In each fork of a pallet truck a roller hangs on a swinging arm, and this is one of the arm's two side plates; the truck has four, so 800 are needed a year. From the arm's pivot, where the plate joins a steel tube of 34 mm outside diameter, the roller's 20 mm axle lies 150 mm away; the roller is 74 mm in diameter and loads each plate with 2 kN, the arm being horizontal at worst, with pivot and axle both 37 mm above the floor. The plates stand 98 mm apart inside a fork 148 mm wide, and the axle must not turn or creep in them, yet has to come out when a roller is changed.

The arm bends most beside the pivot tube. There 2 kN x 133 mm = 266 N m acts on a section 10 mm thick and about 47 high, which gives about 70 MPa in S355.

The plate is laser-cut, with a 24 mm radius round the tube and 20 mm round the axle, joined by straight edges. The larger end leaves about 7 mm of metal round the tube for the weld, and still clears the floor by 13 mm with the forks down.

A 5 mm hole runs edge to edge through the axle's end for a spring pin, which stops the axle from turning and creeping. It goes right through, so the pin can be driven out. The axle's hole is reamed after welding, in line with the other plate.

The part in OpenSCAD (millimetres):

```openscad
// Arm cheek.

$fn = 96;

ARM_LONG = 150;
PLATE_T = 10;
ARM_SHAFT_D = 20;
ARM_TUBE_D = 34;
ARM_NOSE = 20;

difference() {
    linear_extrude(PLATE_T)
        difference() {
            hull() {
                circle(24);
                translate([ARM_LONG, 0]) circle(ARM_NOSE);
            }
            circle(d = ARM_TUBE_D + 0.3);
            translate([ARM_LONG, 0]) circle(d = ARM_SHAFT_D);
        }
    translate([ARM_LONG, 0, PLATE_T / 2])
        rotate([90, 0, 0])
            cylinder(r = 2.5, h = 3 * ARM_NOSE, center = true);  // right through, so that the pin can be driven out
}
```
